Inside a long hydraulic cylinder, a spacer must stop the piston 240 mm short of the rod's bearing sleeve, so that the two always stay far enough apart to steady the slender rod. It sits in a 70 mm bore, round a 55 mm rod that slides at up to 0.8 m/s and must touch neither. The bronze sleeve offers a nose, 64 mm in diameter and 10 mm long, with a 0.5 mm chamfer round its tip and a bore of 57 mm there; the 240 mm count from that tip. At the end of the stroke the piston may arrive with 58 kN, by estimate. The part lives in hydraulic oil. Each simulator has two such cylinders, and one simulator is built.

The tube only takes compression, in clean oil, so plain S355 without any coating will do. It is turned from hollow bar, half from each end.

With 69 mm outside and 60 mm inside, it clears the bore by 0.5 mm and the rod by 2.5 mm on each side. The wall's area is 912 mm², so 58 kN gives 64 MPa.

A socket at one end, bored 63.94 mm and 9 mm deep, presses onto the nose. It is 1 mm shorter than the nose, so the load always goes through the socket's floor and the 240 mm are sure. The total length is 249 mm.

That floor is the weak spot: it meets the nose's tip on a ring from 60 to about 63 mm, 290 mm², at 200 MPa. After a full-speed run into the stop, the bronze nose has to be inspected.

The model, in build123d:

```python
"""Stop tube. z = 0 is the end that the piston meets; the tip of the sleeve's nose lies at z = 240."""

import math
from typing import NamedTuple
from build123d import *

X = Vector(1, 0, 0)
Z = Vector(0, 0, 1)
SIDES = (1, -1)
COARSE = {3: 0.5, 4: 0.7, 5: 0.8, 6: 1, 8: 1.25, 10: 1.5, 12: 1.75, 14: 2, 16: 2, 20: 2.5}
CLEAR = {3: 3.2, 4: 4.5, 5: 5.5, 6: 6.6, 8: 9, 10: 11, 12: 13.5, 14: 16, 16: 17.5, 20: 22, 24: 26}
UNIT_SCREWS = 40
ON_BASE = (Align.CENTER, Align.CENTER, Align.MIN)


def frame(origin=(0, 0, 0), z=Z, x=None):
    return Location(Plane(origin, x_dir=x, z_dir=z))


def point(place, *xyz):
    return (place * Pos(*xyz)).position


def way(place, *xyz):
    return point(place, *xyz) - place.position


def pair(x, y, pitch=UNIT_SCREWS):
    return [(x, y + end * pitch / 2) for end in SIDES]


def ring(diameter, count, first=0):
    turns = [math.radians(first + k * 360 / count) for k in range(count)]
    return [(diameter / 2 * math.cos(a), diameter / 2 * math.sin(a)) for a in turns]


class Stock(NamedTuple):
    """A stock section: "box", "rect", "tube" or "round"."""

    kind: str
    w: float
    h: float = 0
    wall: float = 0
    r: float = 0


def hollow(w, h, wall):
    """A cold-formed steel hollow section to EN 10219."""
    return Stock("box", w, h, wall, 2 * wall)


class Drilling(NamedTuple):
    """A hole of full diameter to depth. With a thread length, d is the thread's size."""

    at: Vector
    along: Vector
    d: float
    depth: float
    thread: float = 0
    pitch: float = 0
    reamed: bool = False

    @property
    def core(self):
        return round(self.d - self.pitch + 0.001, 1)


def tapped(at, along, d, length, pitch=None):
    pitch = pitch or COARSE[d]
    return Drilling(Vector(at), Vector(along), d, length + 3 * pitch, length, pitch)


def tapped_through(at, along, d, wall, pitch=None):
    return tapped(at, along, d, wall + 2.5 * (pitch or COARSE[d]), pitch)


def drilled(at, along, d, wall, reamed=False):
    return Drilling(Vector(at), Vector(along), d, wall + 2, reamed=reamed)


class Member:
    """A sawn length from start to end. Its section's w lies toward across, and its ends are mitred to the planes with the normals "on"."""

    def __init__(self, stock, start, end, across, on=(None, None), holes=()):
        run = Vector(end) - Vector(start)
        axis = run.normalized()
        across = (Vector(across) - axis * axis.dot(Vector(across))).normalized()
        self.stock, self.length, self.place = stock, run.length, frame(start, axis, across)
        self.mitres = [0 if n is None else math.degrees(math.atan(-across.dot(n) / axis.dot(n))) for n in on]
        own = self.place.inverse()
        self.holes = [hole._replace(at=point(own, hole.at), along=way(own, hole.along)) for hole in holes]


class Turned(NamedTuple):
    """Outside and bore as (diameter, z) with z rising; grooves as (root diameter, lower z, width); reliefs are grooves with a round root."""

    outside: list
    bore: list = []
    grooves: list = []
    inner_grooves: list = []
    holes: list = []
    reliefs: list = []


FORK_H = 120
FORK_TOP = 160
FORK_SOCKET = 15
LUG_SCREWS = pair(0, 0, 104)
ROD_D = 55
BORE, LINER_D = 70, 80
CAP_H = 120
CAP_SEAT = 15
FOOT_FLANGE_T = 30
RING_BORE = LINER_D + 0.5
CAP_TOP = FORK_H + CAP_H
PISTON_HOME = CAP_TOP - CAP_SEAT
PISTON_L = 120
PISTON_SOCKET = 30
SLEEVE_L, SLEEVE_FLANGE, SLEEVE_NOSE = 100, 10, (64, 10)
GLAND_SPIGOT = 25
GLAND_DRAW = 4  # stays open under the gland's flange, so that its screws always press the liner on the floor of its seat
GLAND_SCREWS = ring(105, 6, 30)
HEAD_RING_L = 80
NECK_L, NECK_SPIGOT, NECK_LIP, ROOT_FACE = 20, 8, 3, 1.5  # the jacket is butt-welded to a bevelled neck at each end, over a spigot that backs the root
CUSHION_HOLES = ((70, 12), (55, 1), (43, 1), (30, 1))  # in pairs: how far before the end of the way out, and their size
HEAD_RING_LEAD_IN = (RING_BORE + 3, 30)  # for the gland's O-ring: mouth and angle
BAND_T = 10
LUG_T = 12
FEELER_GRIP = 100
TRANSDUCER_Z = CAP_TOP + 45


class Leg:
    """One size of hydrostatic cylinder, with the transducer on its outboard side."""

    def __init__(self, name, shortest, stroke, stop_tube, jacket, wall, transducer, offset, coupling, bands, relief):
        self.name, self.shortest, self.stroke, self.jacket_d, self.offset, self.coupling, self.bands = name, shortest, stroke, jacket, offset, coupling, bands
        self.relief = relief  # bar, under the piston
        self.transducer, self.transducer_l = transducer
        self.stop_z = PISTON_HOME + PISTON_L + stroke
        self.sleeve_z = self.stop_z + stop_tube
        self.gland_z = self.sleeve_z + SLEEVE_L + SLEEVE_FLANGE
        self.ring_z = self.gland_z + GLAND_SPIGOT - GLAND_DRAW - HEAD_RING_L
        self.jacket = Member(Stock("tube", jacket, wall=wall), (0, 0, CAP_TOP + FOOT_FLANGE_T + NECK_L), (0, 0, self.ring_z), X)
        # Oil reaches the rod side between liner and jacket. The piston shuts these holes one by one, and the last oil leaves through the bearings' gaps
        cushion = [drilled((side * LINER_D / 2, 0, self.stop_z - below), X * -side, d, 6) for below, d in CUSHION_HOLES for side in SIDES]
        self.liner = Member(Stock("tube", LINER_D, wall=(LINER_D - BORE) / 2), (0, 0, PISTON_HOME), (0, 0, self.sleeve_z + SLEEVE_L), X, holes=cushion)
        rod = shortest - (PISTON_HOME + PISTON_L - PISTON_SOCKET) - (FORK_TOP - FORK_SOCKET)
        self.rod = Member(Stock("round", ROD_D), (0, 0, 0), (0, 0, rod), X, holes=[tapped((0, 0, 0), Z, 20, 40), tapped((0, 0, rod), -Z, 20, 40)])
        spigot, land, tip = jacket - 2 * wall - 0.2, jacket - 2 * wall + 2 * ROOT_FACE, NECK_L + NECK_SPIGOT
        hollow, top = jacket - 2 * (wall + NECK_LIP), NECK_SPIGOT + HEAD_RING_L
        self.neck = Turned([(jacket, 0), (jacket, NECK_L - wall + ROOT_FACE), (land, NECK_L), (spigot, NECK_L), (spigot, tip - 1), (spigot - 2, tip)], [(hollow, 0), (hollow, tip)])
        mouth, angle = HEAD_RING_LEAD_IN
        self.head_ring = Turned(
            [*((d, tip - z) for d, z in self.neck.outside[::-1]), (jacket + 10, tip), (jacket + 10, top - 1), (jacket + 8, top)],
            [(hollow, 0), (hollow, tip), (RING_BORE + 2, tip), (RING_BORE, tip + 1), (RING_BORE, top - (mouth - RING_BORE) / 2 / math.tan(math.radians(angle))), (mouth, top)],
            holes=[tapped((x, y, top), -Z, 10, 20) for x, y in GLAND_SCREWS])
        self.band_tip = offset + self.transducer / 2 + 8
        self.band_holes = [tapped_through((self.band_tip, 0, BAND_T / 2), -X, 6, 8)]
        self.lug_holes = [drilled((x, y, LUG_T), -Z, CLEAR[d], LUG_T) for (x, y), d in (((offset, 0), 10), *((at, 8) for at in LUG_SCREWS))]
        self.lug_reach = shortest + stroke - FORK_TOP - LUG_T
        self.feeler_l = self.lug_reach - coupling[1] - (TRANSDUCER_Z + self.transducer_l) + FEELER_GRIP


FRONT = Leg("Front", shortest=2415, stroke=1100, stop_tube=240, jacket=130, wall=8, transducer=(55, 1580), offset=100, coupling=(60, 200), bands=(560, 840, 1120, 1400, 1690), relief=110)
STOP_L, STOP_SOCKET = FRONT.sleeve_z - FRONT.stop_z, (SLEEVE_NOSE[0] - 0.06, SLEEVE_NOSE[1] - 1)
STOP_TOP = STOP_L + STOP_SOCKET[1]
STOP_TUBE = Turned(  # pressed on the sleeve's nose
    [(BORE - 3, 0), (BORE - 1, 1), (BORE - 1, STOP_TOP)], [(60, 0), (60, STOP_L), (STOP_SOCKET[0], STOP_L), (STOP_SOCKET[0], STOP_TOP - 0.5), (STOP_SOCKET[0] + 1, STOP_TOP)])


def peg(diameter, at, along, length, mode=Mode.ADD):
    """A cylinder from a point, added to or cut from the part that is being built."""
    with Locations(frame(at, along)):
        Cylinder(diameter / 2, length, align=ON_BASE, mode=mode)


def drill(holes):
    for hole in holes:
        peg(hole.core, hole.at, hole.along, hole.depth, Mode.SUBTRACT)
        with Locations(frame(hole.at + hole.along * hole.depth, hole.along)):
            Cone(hole.core / 2, 0, 0.3 * hole.core, align=ON_BASE, mode=Mode.SUBTRACT)
        if hole.thread:
            peg(hole.d, hole.at, hole.along, hole.thread, Mode.SUBTRACT)


def on(body, place, *stations):
    """Stations (x, y, z) or (x, y, z, heading) in a body's own frame."""
    return [(body, point(place, x, y, z), *(way(place, heading) for heading in more)) for x, y, z, *more in stations]


sizes = STOP_TUBE

bore = sizes.bore or [(0, sizes.outside[0][1]), (0, sizes.outside[-1][1])]
with BuildPart() as piece:
    with BuildSketch(Plane.XZ):
        Polygon(*((d / 2, z) for d, z in sizes.outside + bore[::-1]), align=None)
        for grooves, toward in ((sizes.grooves, Align.MIN), (sizes.inner_grooves, Align.MAX)):
            for d, z, width in grooves:
                with Locations((d / 2, z)):
                    Rectangle(d / 2, width, align=(toward, Align.MIN), mode=Mode.SUBTRACT)
        for d, z, width in sizes.reliefs:
            with Locations((d / 2, z)):
                SlotOverall(d, width, align=(Align.MIN, Align.MIN), mode=Mode.SUBTRACT)
    revolve(axis=Axis.Z)
    drill(sizes.holes)

result = piece.part
```
